Two gear shafts in a robot's wrist have their outer bearings in the cover of the gear case. Datum: tilt axis and joint plane; x forward, z up, depth outward, in mm.

- Case rim, corners: (−370, ±40) with R30, (−255, ±116) with R60, (131, ±134) with R127. It is 18 wide and can be drilled to suit.
- Roller bearings 20 × 47 × 14 at x = −126 and −230, z = 0, depth 25 to 39, with 0.2 end float. Peak loads 14 and 5 kN.
- Seats within 0.04 of true position.
- A wheel 176 across turns at x = −126, to depth 22.
- Oil to 70 °C. The wrist can roll to bring either edge uppermost, or to turn the cover face down, for filling and draining.
- It sits at the far end of the arm, so each kilogram counts.
- Make 1,500 a year.

The bearing at x = −126 pushes with 14 kN at peak, and the gears mesh properly only if both seats stay in place. So joint face, dowel holes and seats are milled in one set-up, and the cover sits directly on the case, located by two 8 mm dowels and sealed with a film of sealant.

Aluminium A356 saves weight at the arm's end. Sand casting with a core makes the hollow shape; T6 treatment gives the alloy its strength.

The back wall is 16 mm thick and lies 47 mm from the joint at its outside. This leaves 9 mm over the large wheel, and 2 mm where the bearing bosses face it. Two solid bosses stand in from the wall and carry the bearings in bores of 46.96 mm, tight enough to limit play to about 0.02 mm when the aluminium is warm. A 38 mm relief behind each lets only the outer ring touch.

Thirteen M6 screws pull down a 9 mm flange, spot-faced to 8. Two M16 × 1.5 ports lie at z = ±62: with an edge uppermost, the upper one serves for filling. The lower one can't empty the case in that position: its bore ends at z = −70 and the case reaches down to about −110, so some 40 mm of oil would stay. For draining, the wrist is rolled a quarter turn from there, until the cover faces down and both ports lie in the floor.

CAD program (CadQuery, mm):

```python
"""Wrist gear cover.

The tilt axis is x = z = 0, with x forward and z up. The joint plane is y = -172, and depth runs from it toward -y.
"""

import math
import cadquery as cq

CLEARANCE = {4: 4.5, 5: 5.5, 6: 6.6, 8: 9, 10: 11, 12: 13.5, 16: 17.5}
CAP_HEAD = {4: (7, 3), 5: (8.5, 4), 6: (10, 5), 8: (13, 6), 10: (16, 8), 12: (18, 10), 16: (24, 14)}  # ISO 4762: head, key
STOCK = 4  # on the joint face; the spot faces take off 1
LEAD_IN = 0.8
SEAT_PRESS = 0.04


def polar(radius, angle):
    return radius * math.cos(math.radians(angle)), radius * math.sin(math.radians(angle))


def both_sides(half):
    """An outline that is symmetric about u, from its upper half, listed with u rising."""
    return [(u, -v, r) for u, v, r in half] + half[::-1]


def inset(outline, by):
    """A convex, anticlockwise outline, moved inward."""
    moved = []
    for before, corner, after in zip(outline[-1:] + outline, outline, outline[1:] + outline[:1]):
        here = cq.Vector(corner[:2])
        a, b = (here - cq.Vector(before[:2])).normalized(), (cq.Vector(after[:2]) - here).normalized()
        point = here + cq.Vector(-a.y - b.y, a.x + b.x) * (by / (1 + a.dot(b)))
        moved.append((point.x, point.y, max(corner[2] - by, 4)))
    return moved


def on_edges(outline, spots):
    """Points on an outline's edges, each given as (edge, share of its length)."""
    ends = outline[1:] + outline[:1]
    return [tuple(round(outline[k][i] + (ends[k][i] - outline[k][i]) * share, 1) for i in (0, 1)) for k, share in spots]


def centres(gear, mate):
    """The centre distance of two gears, each given as (module, teeth)."""
    return gear[0] * (gear[1] + mate[1]) / 2


PLUG = (16, 1.5, 12, 21)  # DIN 908 M16 x 1.5: thread, pitch, length, collar
DOWEL = (8, 20)

LAY_BEARING = (20, 47, 14)  # bore, outer, width
_, BEARING_OUTER, BEARING_WIDTH = LAY_BEARING
LAY_BORE = BEARING_OUTER - SEAT_PRESS  # as P7, for the aluminium's growth
END_FLOAT = 0.2
LAY_RELIEF = (38, BEARING_WIDTH + 3)  # the floor of a seat touches the outer ring only
FORK_HALF = 98
GEAR_CHEEK = both_sides([(-370, 40, 30), (-255, 116, 60), (131, 134, 127)])
GEAR_JOINT_5 = -172
GEAR_COVER_TOP = -219
SCREW_SIZE, SCREW_GRIP = 6, 8
GEAR_COVER_SCREWS = [polar(120, angle) for angle in (-60, -20, 20, 60)] + on_edges(inset(GEAR_CHEEK, 9), [
    (0, 0.55), (1, 0.08), (1, 0.36), (1, 0.64), (3, 0.36), (3, 0.64), (3, 0.92), (4, 0.45), (5, 0.5)])
WRIST_DOWELS = on_edges(inset(GEAR_CHEEK, 9), [(1, 0.5), (3, 0.78)])
FIRST_PINION_5 = (2, 18)
SECOND_WHEEL_5, SECOND_PINION_5, WHEEL_5 = (2, 86), (3, 14), (3, 70)
SECOND_5_AT = (-centres(SECOND_PINION_5, WHEEL_5), 0)
FIRST_5_AT = (SECOND_5_AT[0] - centres(FIRST_PINION_5, SECOND_WHEEL_5), 0)
LAY_5_SPAN = (29, 99)
LAY_5_AT = [FIRST_5_AT, SECOND_5_AT]
GEAR_COVER_PORTS = [(0, -62), (0, 62)]
PORT_WALL = 15


def rounded_corners(outline):
    """Each corner as the start, middle and end of its arc."""
    for before, corner, after in zip(outline[-1:] + outline, outline, outline[1:] + outline[:1]):
        here, radius = cq.Vector(corner[:2]), corner[2]
        a, b = (cq.Vector(before[:2]) - here).normalized(), (cq.Vector(after[:2]) - here).normalized()
        half = math.acos(a.dot(b)) / 2
        inward = (a + b).normalized()
        reach = radius / math.tan(half)
        points = here + a * reach, here + inward * (radius / math.sin(half) - radius), here + b * reach
        yield [(p.x, p.y) for p in points]


def section(level, outline):
    """The wire of a rounded outline, square to y."""
    drawn = cq.Workplane("XZ", origin=(0, level, 0))
    for k, (start, middle, end) in enumerate(rounded_corners(outline)):
        drawn = drawn.lineTo(*start) if k else drawn.moveTo(*start)
        drawn = drawn.threePointArc(middle, end)
    return drawn.close().val()


def lofted(*sections):
    """A body through (level, outline) sections."""
    return cq.Workplane(obj=cq.Solid.makeLoft([section(*s) for s in sections], True))


def turned(profile):
    """A profile of (radius, height) revolved about the y axis."""
    return cq.Workplane("XY").polyline(profile).close().revolve(360, (0, 0, 0), (0, 1, 0))


def discs(level, points, d, depth):
    """Round tools that run from a level toward -y."""
    return cq.Workplane("XZ", origin=(0, level, 0)).pushPoints(points).circle(d / 2).extrude(depth)


flange = GEAR_JOINT_5 - SCREW_GRIP - 1
face = -FORK_HALF - LAY_5_SPAN[1] + 1

# The casting: flange and dome, hollow but for the bearing bosses
casting = lofted((GEAR_JOINT_5 + STOCK, GEAR_CHEEK), (flange, inset(GEAR_CHEEK, 0.5))).union(
    lofted(
        (flange + 1, inset(GEAR_CHEEK, 17)),
        (GEAR_COVER_TOP + 18, inset(GEAR_CHEEK, 21)),
        (GEAR_COVER_TOP, inset(GEAR_CHEEK, 36)),
    )
)
boss = turned([
    (0, face), (BEARING_OUTER / 2 + 12, face), (BEARING_OUTER / 2 + 15, GEAR_COVER_TOP), (0, GEAR_COVER_TOP),
]).faces(">Y").edges().fillet(2)
pocket = lofted((GEAR_JOINT_5 + STOCK + 1, inset(GEAR_CHEEK, 23)), (GEAR_COVER_TOP + 16, inset(GEAR_CHEEK, 31)))
for x, z in LAY_5_AT:
    pocket = pocket.cut(boss.translate((x, 0, z)))
casting = casting.cut(pocket)

# The joint face
part = casting.cut(
    cq.Workplane("XZ", origin=(0, GEAR_JOINT_5 + STOCK + 0.5, 0)).center(-120, 0).rect(600, 400).extrude(STOCK + 0.5)
)

# Bearing seats, each with its lead-in and relief
seat_floor = face - (BEARING_WIDTH + 1 + END_FLOAT)
seat = turned([
    (0, face), (LAY_BORE / 2 + LEAD_IN, face), (LAY_BORE / 2, face - LEAD_IN), (LAY_BORE / 2, seat_floor),
    (LAY_RELIEF[0] / 2, seat_floor), (LAY_RELIEF[0] / 2, face - LAY_RELIEF[1]), (0, face - LAY_RELIEF[1]),
])
for x, z in LAY_5_AT:
    part = part.cut(seat.translate((x, 0, z)))

# Dowel holes, screw holes and their spot faces
part = (
    part.cut(discs(GEAR_JOINT_5, WRIST_DOWELS, DOWEL[0], DOWEL[1] / 2 + 1))
    .cut(discs(GEAR_JOINT_5 - SCREW_GRIP, GEAR_COVER_SCREWS, CAP_HEAD[SCREW_SIZE][0] + 2, 3))
    .cut(discs(GEAR_JOINT_5, GEAR_COVER_SCREWS, CLEARANCE[SCREW_SIZE], SCREW_GRIP + 0.5))
)

# Oil ports
part = (
    part.cut(discs(GEAR_COVER_TOP + 1, GEAR_COVER_PORTS, PLUG[3] + 3, 3))
    .cut(discs(GEAR_COVER_TOP + 1, GEAR_COVER_PORTS, PLUG[0], -PORT_WALL - 0.5))
)

result = part
```
